If a 190 kg slope mower rolls on its back, two rails, one along each side, must keep its weight off the engine and fuel cap. This part is the top member of a rail. 600 are needed a year.

Datum: the ground, below the rear post's outer face; x forwards.

- It is welded to two upright posts of 30 mm square tube, whose outer faces are 921 mm apart. The posts can be cut to any height.
- Cross tubes of 25 mm diameter join the two rails at x 268 and 796.
- Between the rails, the fuel cap reaches 540 mm at x 340, its wire loop 542 mm at x 310 and the starter grip 510 mm at x 606.
- A trailer cover closes at 650 mm.
- Lying on flat ground, the machine puts half its weight, 932 N, on the middle of each rail.
- Rain and road salt.

A curve puts the height where the fuel cap needs it and lets the ends drop. The top face is rolled to a 1400 mm radius with its crown at 552 mm, near mid-length. At the cap it still stands at 547 mm, 7 mm above it, at the cap's loop at 544 mm, 2 mm above that, and at the posts it has come down to 474 mm.

The tube is 30 mm square like the posts, with a 1.5 mm wall. As a beam on its posts it sees 932 N x 921 / 4 = 215 N m; over 1425 mm³ that is 151 MPa, below the 235 of S235. A fall onto one rail would be worse and may bend it.

Rolling needs no tool of its own. Each end is then mitred on the line where arch and post meet, so both tubes join edge to edge with a weld all round. The rail is powder-coated as one piece.

The model, in CadQuery:

```python
"""Arch. x = 0 is 470 ahead of the rear post's outer face; z = 0 is the ground."""

import math
import cadquery as cq

TUBE, TUBE_WALL, TUBE_CORNER = 30, 1.5, 4
ARCH_X, ARCH_TOP, ARCH_R = -9, 552, 1400  # crown and radius of the top face
POST_FRONT = 451
POST_REAR = -470


def polar(centre, radius, degrees):
    return (centre[0] + radius * math.cos(math.radians(degrees)), centre[1] + radius * math.sin(math.radians(degrees)))


def heading(a, b):
    return math.degrees(math.atan2(b[1] - a[1], b[0] - a[0]))


def arch_z(x, below=0):
    """Height of the arch at x, so far below its top face."""
    return ARCH_TOP - ARCH_R + math.sqrt((ARCH_R - below) ** 2 - (x - ARCH_X) ** 2)


def mitre(outer_x):
    """The joint of arch and post: its outer and its inner corner."""
    inner_x = outer_x - math.copysign(TUBE, outer_x)
    return (outer_x, arch_z(outer_x)), (inner_x, arch_z(inner_x, TUBE))


def half_ring(side, corner):
    """A rounded square bar, bent to a half circle about the arch's centre."""
    section = cq.Sketch().rect(side, side).vertices().fillet(corner).reset()
    return (
        cq.Workplane("XY", origin=(ARCH_X, 0, ARCH_TOP - ARCH_R))
        .placeSketch(section.moved(cq.Location((ARCH_R - TUBE / 2, 0, 0))))
        .revolve(180, (0, 0, 0), (0, -1, 0))
    )


(rear, rear_in), (front, front_in) = mitre(POST_REAR), mitre(POST_FRONT)
rear_way, front_way = heading(rear_in, rear), heading(front_in, front)

# the span between the two mitres, reaching above the crown
span = (
    cq.Workplane("XZ")
    .polyline([
        polar(front_in, -5, front_way),
        polar(front, 200, front_way),
        polar(rear, 200, rear_way),
        polar(rear_in, -5, rear_way),
    ])
    .close()
    .extrude(TUBE, both=True)
)

result = (
    half_ring(TUBE, TUBE_CORNER)
    .cut(half_ring(TUBE - 2 * TUBE_WALL, TUBE_CORNER - TUBE_WALL))
    .intersect(span)
)
```
